In a robot joint, a flexible steel gear cup turns in grease between the output bearing and a fixed toothed ring. This part joins bearing and ring, and encloses the cup.

- Datum: the bearing's upper face, on the joint's axis
- Bearing ring: 155 mm outside, spigot 123.97 mm, 3 mm high
- Toothed ring: its lower face at 35 mm, same outside and spigot, pointing down
- Gear cup: 110 mm in diameter, must run free
- Twelve M8 screws on a 140 mm circle from 15°, and four M6 on a 141 mm circle from 30°, pass through and clamp the stack
- O-rings 124 × 1 mm keep the grease in at both faces
- Load: 1,140 Nm tilting moment from the bearing
- 400 a year

All the load passes through clamped faces. With twelve screws on a 140 mm circle, 1,140 Nm adds at most 4 × 1,140 / (12 × 0.14) = 2.7 kN to one M8, far below its preload, so the joint stays shut. The screws press on about 5,100 mm² of each face with some 45 MPa, which 6061-T6 bears easily at a third of steel's weight.

The shape is a ring 35 mm long, turned from tube. One straight 124 mm bore centres both neighbours and leaves 7 mm round the cup.

For the O-rings I open the bore's two mouths to 126.6 mm, 0.75 mm deep. The neighbours' spigots form the inner wall of each groove, so no undercut is needed, and the 1 mm cord is squeezed by a quarter. The M8 holes still keep 2.2 mm of metal towards the recess and 3 mm towards the outside.

The model, in build123d:

```python
"""Large gear housing. z = 0 is the joint's output face; the datum, the bearing's upper face, lies at z = 34."""

import math
from dataclasses import dataclass
from typing import NamedTuple
from build123d import *

EDGE = 0.5  # lead-in chamfers
CAP_GASKET_T = 3
CAP_SQUEEZE = 1
BOARD_T = 2
BALL_W = 7
SEAL_W = 4
CORD_GROOVE = (1.3, 0.75)
STACK_ANGLE = 30


class Port(NamedTuple):
    """A face that takes twelve screws and a dowel round a pilot bore."""
    d: float
    pilot: float
    pcd: float
    screw: int
    grip: float  # of the flange that is screwed to it
    length: float  # of the screws
    rim: float


LARGE_PORT = Port(d=186, pilot=156, pcd=170, screw=6, grip=10, length=20, rim=20)


class Core(NamedTuple):
    """What surrounds a joint's hollow shaft behind the motor"""
    name: str
    shaft: float
    tube: float
    tube_bore: float
    tip_bearing: tuple  # outside diameter and width; it centres the tube at the encoder
    brake_d: float
    brake_h: float
    brake_pcd: float
    lever: tuple  # the stalk of the brake's hand release: how far from the axis, its diameter and its height
    screw: int
    stud: float  # engaged length of posts and brake screws
    post_pcd: float
    posts: tuple
    disc_d: float
    disc_h: float
    reader_d: float
    board_d: float


LARGE_CORE = Core("Large", shaft=40, tube=25, tube_bore=22, tip_bearing=(32, 4), brake_d=84, brake_h=24, brake_pcd=76, lever=(68.5, 5, 69), screw=4, stud=6,
                  post_pcd=94, posts=(32, 10, 20), disc_d=60, disc_h=6, reader_d=104, board_d=128)


@dataclass(frozen=True)
class Size:
    """A joint module. z runs from its output face to its cap."""
    name: str
    core: Core
    port: Port  # what its output flange is screwed to
    barrel: float
    wall: float
    rim_z: float
    cap_h: float
    slope: float
    ring_d: float
    ring_h: float
    flange_d: float
    race_bore: float  # crossed roller bearing
    race_w: float
    track: float
    race_pcd: float
    race_screw: tuple
    gear_size: int  # strain wave gear, cup type
    ratio: int
    gear_d: float
    gear_pcd: float
    gear_screw: tuple
    gear_pilot: float
    cup_d: float
    cup_l: float
    spline_w: float
    wave_w: float
    boss_bore: float
    boss_t: float
    boss_pcd: float
    boss_screw: tuple
    plate_t: float
    plate_screw: tuple
    stack_screw: tuple  # four of them clamp bearing, gear and motor together
    ledge_t: float
    lead_notch: tuple  # in the housing's ledge: its width, and how far its round end is from the axis
    motor_d: float
    stator_d: float
    stator_bore: float
    stack: float
    end_turn: float

    race_z = property(lambda s: s.port.grip + 2)
    race_top = property(lambda s: s.race_z + s.race_w)
    cup_z = property(lambda s: s.race_top + 1)
    gear_z = property(lambda s: s.cup_z + s.cup_l)
    spline_z = property(lambda s: s.gear_z - s.spline_w)
    wave_top = property(lambda s: s.gear_z - 3.5)
    wave_z = property(lambda s: s.wave_top - s.wave_w)
    nose_z = property(lambda s: s.wave_z + SEAL_W + 1)
    motor_z = property(lambda s: s.gear_z + s.plate_t)
    ledge_z = property(lambda s: s.motor_z + s.plate_t)
    ledge_top = property(lambda s: s.ledge_z + s.ledge_t)
    ledge_bore = property(lambda s: s.motor_d + 1)
    front_z = property(lambda s: s.gear_z + SEAL_W)
    stack_z = property(lambda s: s.front_z + BALL_W + 1 + s.end_turn)
    rear_z = property(lambda s: s.stack_z + s.stack + s.end_turn + 1)
    brake_z = property(lambda s: s.rear_z + 12)
    disc_z = property(lambda s: s.brake_z + s.core.brake_h + 1)
    reader_z = property(lambda s: s.brake_z + s.core.posts[0])
    tube_top = property(lambda s: s.reader_z + BOARD_T + 1 + s.core.disc_h)
    board_z = property(lambda s: s.reader_z + BOARD_T + s.core.posts[1])
    post_top = property(lambda s: s.board_z + BOARD_T + s.core.posts[2])
    skirt_z = property(lambda s: s.ring_h + 0.5)
    cap_z = property(lambda s: s.rim_z + CAP_GASKET_T - CAP_SQUEEZE)


LARGE = Size("Large", LARGE_CORE, LARGE_PORT, barrel=192, wall=5, rim_z=216, cap_h=41, slope=7, ring_d=192, ring_h=8, flange_d=182,
             race_bore=75, race_w=22, track=120, race_pcd=94, race_screw=(8, 30),
             gear_size=45, ratio=160, gear_d=155, gear_pcd=140, gear_screw=(8, 100), gear_pilot=124, cup_d=110, cup_l=58, spline_w=24, wave_w=22,
             boss_bore=36, boss_t=8, boss_pcd=54, boss_screw=(12, 25),
             plate_t=8, plate_screw=(4, 10), stack_screw=(6, 90), ledge_t=15, lead_notch=(20, 65), motor_d=123, stator_d=115, stator_bore=77, stack=40, end_turn=8)
CLEARANCE = {3: 3.4, 4: 4.5, 5: 5.5, 6: 6.6, 8: 9, 10: 11, 12: 13.5}
SOCKET_HEAD = {3: (5.5, 2.5), 4: (7, 3), 5: (8.5, 4), 6: (10, 5), 8: (13, 6), 10: (16, 8), 12: (18, 10)}  # head, key
POINT = math.tan(math.radians(20))  # of a 140 degree drill


class Holes(NamedTuple):
    """Like holes that enter one face. With a pitch they are tapped, to their depth."""
    face: Plane
    at: list
    d: float
    depth: float
    pitch: float = 0
    blind: bool = False
    sink: tuple = ()  # counterbore: diameter, depth
    cone: float = 0  # 90 degree countersink
    reamed: bool = False

    @property
    def drill(self):
        return round(round((self.d - self.pitch) * 10 + 0.01) / 10, 1)

    @property
    def drilled(self):
        return self.depth + 3 * self.pitch * self.blind

    def seats(self, frame=Location()):
        """Where the screws' heads bear."""
        return [frame * self.face.location * Pos(x, y, -self.sink[1] if self.sink else 0) for x, y in self.at]


def top(z):
    return Plane.XY.offset(z)


def ring_of(pcd, count, phase=0):
    return [(pcd / 2 * math.cos(a), pcd / 2 * math.sin(a)) for a in (math.radians(phase + 360 * k / count) for k in range(count))]


def clear(face, at, screw, depth, sunk=False):
    return Holes(face, at, CLEARANCE[screw], depth, sink=(SOCKET_HEAD[screw][0] + (0.5 if screw < 5 else 1), screw + 0.4) if sunk else ())


def half_section(points):
    """Half a turned piece's section, from its (radius, z) corners."""
    with BuildSketch(Plane.XZ) as sketch:
        with BuildLine():
            Polyline(*points, close=True)
        make_face()
    return sketch.sketch


def profile(*steps):
    """(diameter, z) corners as (radius, z); a third number chamfers that corner."""
    points, out = [Vector(s[0] / 2, s[1]) for s in steps], []
    for k, step in enumerate(steps):
        here, beside = points[k], (points[k - 1], points[(k + 1) % len(points)])
        out += [here + (p - here).normalized() * step[2] for p in beside] if len(step) > 2 else [here]
    return [(p.X, p.Y) for p in out]


def drill(*groups):
    """Cuts the holes into the part that is being built."""
    for h in groups:
        r, core = h.d / 2, h.drill / 2
        mouth = [(h.sink[0] / 2, 0), (h.sink[0] / 2, -h.sink[1]), (r, -h.sink[1])] if h.sink else [(h.cone / 2, 0), (r, r - h.cone / 2)] if h.cone else [(r, 0)]
        run_out = [(core, -h.depth), (core, -h.drilled)] if h.blind and h.pitch else []
        with BuildPart() as cutter:
            revolve(half_section([(0, 0), *mouth, (r, -h.depth), *run_out, (0, -h.drilled - core * POINT * h.blind)]), Axis.Z)
        with Locations(*[h.face.location * Pos(x, y) for x, y in h.at]):
            add(cutter.part, mode=Mode.SUBTRACT)


def turned(section, *holes):
    with BuildPart() as part:
        revolve(half_section(section), Axis.Z)
        drill(*holes)
    return part.part


def gear_pattern(s):
    return ring_of(s.gear_pcd, 12, 15)


def stack_pattern(s, face):
    return ring_of(s.gear_pcd + 1, 4, STACK_ANGLE * face.z_dir.Z)


def stack_holes(s, face, depth):
    return clear(face, stack_pattern(s, face), s.stack_screw[0], depth)


def cord_groove(bore, face, way):
    """The corners of an O-ring's recess at the mouth of a bore, from the bore to the face; way: 1 if the metal lies above the face."""
    wide, floor = bore + 2 * CORD_GROOVE[0], face + way * CORD_GROOVE[1]
    return [(bore, floor, 0.3), (wide, floor), (wide, face)]


def gear_housing_section(s):
    return profile(*cord_groove(s.gear_pilot, s.race_top, 1), (s.gear_d, s.race_top, EDGE), (s.gear_d, s.spline_z, EDGE), *cord_groove(s.gear_pilot, s.spline_z, -1)[::-1])


def gear_housing_holes(s):
    return [clear(top(s.spline_z), gear_pattern(s), s.gear_screw[0], s.spline_z - s.race_top), stack_holes(s, top(s.spline_z), s.spline_z - s.race_top)]


s = LARGE

result = turned(gear_housing_section(s), *gear_housing_holes(s))
```
